Between a drive wheel's hub and each of its bearings sits a ring that turns with the axle and keeps the two apart. From the hub's face:

- The axle is 70 mm, ground.
- The bearing's inner ring begins at 36 mm; its flat face runs from 83 to 98 mm diameter.
- The bearing sits on a tapered sleeve whose tail sticks out 9 mm toward the hub, up to 83.5 mm across. Nothing may touch it, or the sleeve cannot draw tight.
- A lip seal, 12 mm wide in a 120 mm seat, lies somewhere between 21 and 35 mm and runs on the ring. It can be had for 90, 95 or 100 mm.

Sideways push is up to 20 kN, speed 19 rpm. Grease inside, floor dust outside. 160 a year.

The ring must push on the bearing while reaching over the sleeve's tail, so its bore is stepped: 70.1 mm for the first 24 mm, then a recess of 85 mm diameter and 12 mm deep. That clears the tail by 3 mm endways and 0.75 mm all round.

The outside follows from the seal. At 90 mm the wall over the recess would be 2.5 mm; at 100 the ring would stand out past the bearing's 98 mm face. At 95 the wall is 5 mm, and its end lies wholly on the bearing ring. Inside the 0.5 mm chamfers it keeps 1,130 mm², so 20 kN gives 18 MPa.

It is 36 mm long and turned from thick-walled C45 tube, which saves drilling out the middle. The seal's lip moves at only 0.1 m/s, so a fine-turned surface will do.

The model, in FreeCAD:

```python
"""Wheel spacer."""

import FreeCAD as App
import Part
from FreeCAD import Vector

HUB_W = 150
AXLE_D = 70
BEARING_AT = 111
SPACER_D, SPACER_RECESS = 95, (85, 12)  # the ring between hub and bearing reaches over the sleeve's tail


def stair(start, *rows):
    """Corners (radius, z) of a stepped round; each row is a diameter and where it ends."""
    corners = []
    for d, end in rows:
        corners += [Vector(d / 2, 0, start), Vector(d / 2, 0, end)]
        start = end
    return corners


def section(outer, inner, edge=1):
    """Half section of a turned piece, with a lead-in chamfer on each free edge."""
    corners = outer + inner[::-1]
    points = []
    for before, at, after in zip(corners[-1:] + corners, corners, corners[1:] + corners[:1]):
        u, v = at - before, after - at
        size = min(edge, 0.4 * u.Length, 0.4 * v.Length)
        if size and u.cross(v).y < 0:
            points += [at - u.normalize() * size, at + v.normalize() * size]
        else:
            points.append(at)
    return points


def turn(points):
    """Revolves a half section about z."""
    half = Part.Face(Part.makePolygon(points + points[:1]))
    return half.revolve(Vector(0, 0, 0), Vector(0, 0, 1), 360)


SPACER_L = BEARING_AT - HUB_W / 2
SPACER = section(stair(0, (SPACER_D, SPACER_L)), stair(0, (AXLE_D + 0.1, SPACER_L - SPACER_RECESS[1]), (SPACER_RECESS[0], SPACER_L)), 0.5)

result = turn(SPACER)
Part.show(result)
```
